- Job: carries a robot's electronics rack so that it slides out rearward over the base plate as one unit. In place, it also keeps the battery from moving back.
- Datum: the robot's upright axis; y to the rear.
- Base plate: flat steel, radius 232, M6 threads at x = ±98, y = 166.
- Battery: 7 kg, rear face at y = 76; pushes back with up to 50 N.
- On top: servo driver, M4 on 156 x 54 about y = 138; dock contacts, M4 at x = ±45, y = 216; two floor sensors, M4 at (±70, 213) and (±83, 208).
- Rack pillars: M4 threads on 156 x 104 about y = 138, standing on the sled.
- Room: x within ±112; beyond x = ±100, inside radius 214.
- Indoors. 200 a year.

The sled has to slide on a flat plate, so nothing may stand out below. A flat laser-cut blank does that without a bend. I use 5 mm S235, zinc plated.

The thickness comes from the threads and screw heads. M4 tapped through 5 mm has seven turns, so driver, contacts and sensors need no nuts underneath. The rack's pillars are held from below by countersunk M4 screws, whose heads sink fully into 9.2 mm countersinks.

The body is 176 mm wide and starts at y = 76, so its front edge is the battery's rear stop. Its rear follows the plate's 232 mm radius, which gives the contacts and sensors their seats. Two ears widen it to 214 mm at y = 166, where one M6 screw each side, driven from above, holds everything. With those two out and its leads unplugged, the rack is free. A 100 x 60 mm window under the driver takes out 0.2 kg.

The part in build123d (millimetres):

```python
"""Rack sled."""

from build123d import *

CLEAR = {3: 3.4, 4: 4.5, 5: 5.5, 6: 6.6, 8: 9}
PLATE_R = 232
DROP_ANGLES = {"front": 12, "rear": 160}
DROP_FIX = (7, 224)
BATTERY_L = 200
BATTERY_Y = -24
BATTERY_REAR = BATTERY_Y + BATTERY_L / 2
SLED_T, SLED_FIX, SLED_EAR, SLED_SINK = 5, (98, 166), 18, 9.2  # it carries rack, charging strips and rear drop sensors, and shuts the battery in
RACK_Y = 138
RACK_W = 176
RACK_FIX = (156, 104)
CASE_FIX = (156, 54)
CONTACT_FIX = (45, 216)


def level(z):
    return Plane.XY.offset(z)


def bore(plane, places, d, depth, mode=Mode.SUBTRACT):
    """Flat-bottomed holes that go depth into the plane."""
    with BuildSketch(plane) as holes:
        with Locations(*places):
            Circle(d / 2)
    extrude(holes.sketch, amount=-depth, mode=mode)


def both(*places):
    """Places with their mirror images across the first coordinate."""
    return [(side * p[0], *p[1:]) for p in places for side in (1, -1)]


def grid(w, h, u=0, v=0):
    return [(u + a * w / 2, v + b * h / 2) for a in (1, -1) for b in (1, -1)]


def swung(places, angle):
    """Places on the floor plan, turned about the robot's middle toward its left."""
    return [tuple(Vector(place).rotate(Axis.Z, angle))[:2] for place in places]


def drop_fixings(end):
    return both(*swung(both((DROP_FIX[0], -DROP_FIX[1])), DROP_ANGLES[end]))


with BuildPart() as sled:
    with BuildSketch() as outline:
        with Locations((0, BATTERY_REAR)):
            Rectangle(RACK_W, PLATE_R, align=(Align.CENTER, Align.MIN))
        Circle(PLATE_R, mode=Mode.INTERSECT)
        with Locations((0, SLED_FIX[1])):
            Rectangle(2 * SLED_FIX[0] + SLED_EAR, SLED_EAR)
        fillet(outline.vertices(), 4)
        with Locations((0, RACK_Y)):
            RectangleRounded(100, 60, 10, mode=Mode.SUBTRACT)
    extrude(amount=SLED_T)
    bore(level(SLED_T), both(SLED_FIX), CLEAR[6], SLED_T)
    bore(level(SLED_T), grid(*CASE_FIX, v=RACK_Y) + both(CONTACT_FIX) + drop_fixings("rear"), 4, SLED_T)
    with Locations(*[Plane((x, y, 0), z_dir=(0, 0, -1)) for x, y in grid(*RACK_FIX, v=RACK_Y)]):
        CounterSinkHole(CLEAR[4] / 2, SLED_SINK / 2, SLED_T, 90)

result = sled.part
```
